- Leads cooling air from a window in a drone's front wall to a small blower. Datum: centre of the blower's inlet, on its top face; x aft, z up, in mm.
- Blower: case 20 x 20, its front half round with radius 10; round inlet of 12. It blows aft into fins, which begin at x 10.3 and whose tops are at z -1.8.
- Front wall: rear face 9.75 ahead at the window, its top leaning aft by 6°. The window is 10 wide and 9 high, centred 5.4 up.
- The blower's case ends at x 10. The floor that covers the fins begins only at x 13.2, where it reaches from z -1.6 to 0, and air must not escape between them.
- Flow up to 17 L/min; no load but vibration.
- Camera leads pass above and beside it, so keep it small.
- -10 to 40 °C; 150,000 a year.

The air has to turn from level to straight down within a few millimetres. The hood is a small scoop, open toward the wall and below, whose roof slopes down behind the window and guides the air into the inlet. It is 14 mm wide outside, just enough to frame the 10 mm window and leave room for the leads.

Its mouth is cut to the wall's 6° lean and stays 0.15 mm off it. The foot lies flat on the blower, where it is bonded. Ahead of the case's round front, though, a hood open below would leave a hole: about 11 mm², against the window's 90, would let the blower draw air from inside the aircraft. So a sill 0.8 thick runs from the mouth aft to x -7, where it lies on the case, 1 mm short of the inlet. Its top stays just below the window. Only the mouth's slit of 0.15 mm is left along it, 1.8 mm².

A flat flap runs on aft from the foot, as wide as the blower, up to x 12.9. It covers 2.9 mm of the 3.2 mm gap before the floor, through which the blower's air would otherwise escape upward. Alone it wouldn't seal: a slit of 0.3 x 20 mm would stay open at the floor, and an opening of 3.2 x 1.8 mm between flap and fins on either side, 17.5 mm² in all. So a rib 1.2 thick stands under the flap, against the case's end, and reaches down to 0.15 above the fins. The slit at the floor must stay, since the hood passes the floor's edge when it is fitted from below. A strip of soft closed-cell foam 20 long, 2.5 wide and 2 thick closes it: it is stuck under the flap, behind the rib, before the hood is bonded on. It is squeezed to 2 between rib and floor and to 1.8 between flap and fins. Only 0.15 x 1.2 mm stays open under either end of the rib, 0.4 mm² in all. The foam is a separate piece, and the program leaves its room free.

Nothing loads it, so it is PC-ABS with 1.15 mm walls. One core forms the inside from below. It can't reach the room over the sill, so a slide forms that through the mouth; this spares a piece of tape laid by hand in each of 150,000 aircraft a year.

The part in FreeCAD (millimetres):

```python
"""Air hood. Leads the air from the front wall's window to the blower's inlet; its flap runs aft to 0.3 short of the floor over the fins,
and a rib under the flap backs the foam strip that seals it there.
Drawn in the aircraft's coordinates: the brief's datum is at (-16.9, 0, 23.6)."""

import math
import FreeCAD as App
import Part
from FreeCAD import Vector

WALL = 1.0
BOND = 0.04  # adhesive line
DRAFT = 1.0
NOSE_AT, NOSE_LEAN = Vector(-45, 0, 41), 6
NOSE = App.Placement(NOSE_AT, App.Rotation(Vector(0, 1, 0), NOSE_LEAN))
BULKHEAD_U = 18.5
TUNNEL_X = (-4, 59.3)
SINK_Z = 16.5
SINK_T = 1.1
BLOWER = (20, 6)
BLOWER_X = -16.9
BLOWER_EYE = 12
FIN_H = 4.2
HOOD_HALF, HOOD_TOP, HOOD_WALL = 7.0, 34.8, 1.15
SILL_T, SILL_X = 0.8, BLOWER_X - BLOWER_EYE / 2 - 1  # closes the hood below, ahead of the blower's round front
RIB_X, RIB_T, RIB_GAP = BLOWER_X + BLOWER[0] / 2, 1.2, 0.15  # against the case's end; its thickness, and its gap over the fins


def slope(degrees):
    return math.tan(math.radians(degrees))


def outline(points, radius, inset, at):
    """A closed polygon with rounded corners, moved in by inset."""
    corners = [Vector(x, y, 0) for x, y in points]
    radii = radius if isinstance(radius, (tuple, list)) else [radius] * len(corners)
    turn = math.copysign(1, sum(a.cross(b).z for a, b in zip(corners, corners[1:] + corners[:1])))
    arcs = []
    for before, corner, after, r in zip(corners[-1:] + corners, corners, corners[1:] + corners[:1], radii):
        a, b = (corner - before).normalize(), (after - corner).normalize()
        bend = math.atan2(a.cross(b).z, a.dot(b))
        inward = (Vector(-a.y, a.x, 0) + Vector(-b.y, b.x, 0)).normalize() * turn
        corner, way = corner + inward * (inset / math.cos(bend / 2)), math.copysign(1, bend * turn)
        r = r and max(r - inset * way, 0.2)
        run = r * abs(math.tan(bend / 2))
        middle = corner + inward * (way * r * (1 / math.cos(bend / 2) - 1))
        arcs.append([at.multVec(p) for p in (corner - a * run, middle, corner + b * run)])
    edges = []
    for arc, following in zip(arcs, arcs[1:] + arcs[:1]):
        if (arc[0] - arc[2]).Length > 1e-6:
            edges.append(Part.Arc(*arc).toShape())
        edges.append(Part.LineSegment(arc[2], following[0]).toShape())
    return Part.Wire(edges)


def across(axis, value):
    """The plane square to an axis, with (x, z) or (x, y) as its coordinates."""
    if axis == "y":
        return App.Placement(Vector(0, value, 0), App.Rotation(Vector(1, 0, 0), 90))
    return App.Placement(Vector(0, 0, value), App.Rotation())


def prism(points, axis, start, end, radius=0, inset=0.0, draft=0.0):
    """An outline run along an axis; with draft it narrows toward its end."""
    first = outline(points, radius, inset, across(axis, start))
    if not draft:
        return Part.Face(first).extrude(across(axis, end).Base - across(axis, start).Base)
    last = outline(points, radius, inset + abs(end - start) * slope(draft), across(axis, end))
    return Part.makeLoft([first, last], True, True)


def oblong(a0, a1, b0, b1):
    return [(a0, b0), (a1, b0), (a1, b1), (a0, b1)]


def centred(length, width, a=0.0, b=0.0):
    return oblong(a - length / 2, a + length / 2, b - width / 2, b + width / 2)


def block(x0, x1, y0, y1, z0, z1):
    return Part.makeBox(x1 - x0, y1 - y0, z1 - z0, Vector(x0, y0, z0))


HOOD_Z = SINK_Z + SINK_T + BLOWER[1] + BOND


def hood_body(inset=0.0):
    rear = BLOWER_X + BLOWER_EYE / 2 + 1.6
    side = prism([(-34, 15), (-34, HOOD_TOP), (-22, HOOD_TOP), (rear - 0.2, HOOD_Z + 3.5), (rear + 0.2, 15)], "y", -10, 10, (0, 0, 4, 2, 0), inset)
    return side.common(prism(centred(80, 2 * HOOD_HALF), "z", HOOD_Z - 1, 40, 0, inset, DRAFT))


flap = prism(oblong(BLOWER_X + 3, TUNNEL_X[0], -BLOWER[0] / 2, BLOWER[0] / 2), "z", HOOD_Z, HOOD_Z + HOOD_WALL, 1)
hood = hood_body().fuse(flap)
hood = hood.cut(hood_body(HOOD_WALL).cut(block(-40, SILL_X, -20, 20, 0, HOOD_Z + SILL_T)))
hood = hood.cut(block(-40, 0, -20, 20, 0, HOOD_Z))
hood = hood.cut(block(0, BULKHEAD_U + WALL + 0.15, -20, 20, -40, 10).transformed(NOSE.toMatrix()))

# Rib under the flap; the foam strip lies behind it
rib = prism(oblong(RIB_X, RIB_X + RIB_T, 0.1 - BLOWER[0] / 2, BLOWER[0] / 2 - 0.1), "z", HOOD_Z + 0.2, SINK_Z + SINK_T + BOND + FIN_H + RIB_GAP, 0, 0, DRAFT)
hood = hood.fuse(rib).removeSplitter()

result = hood
Part.show(result)
```
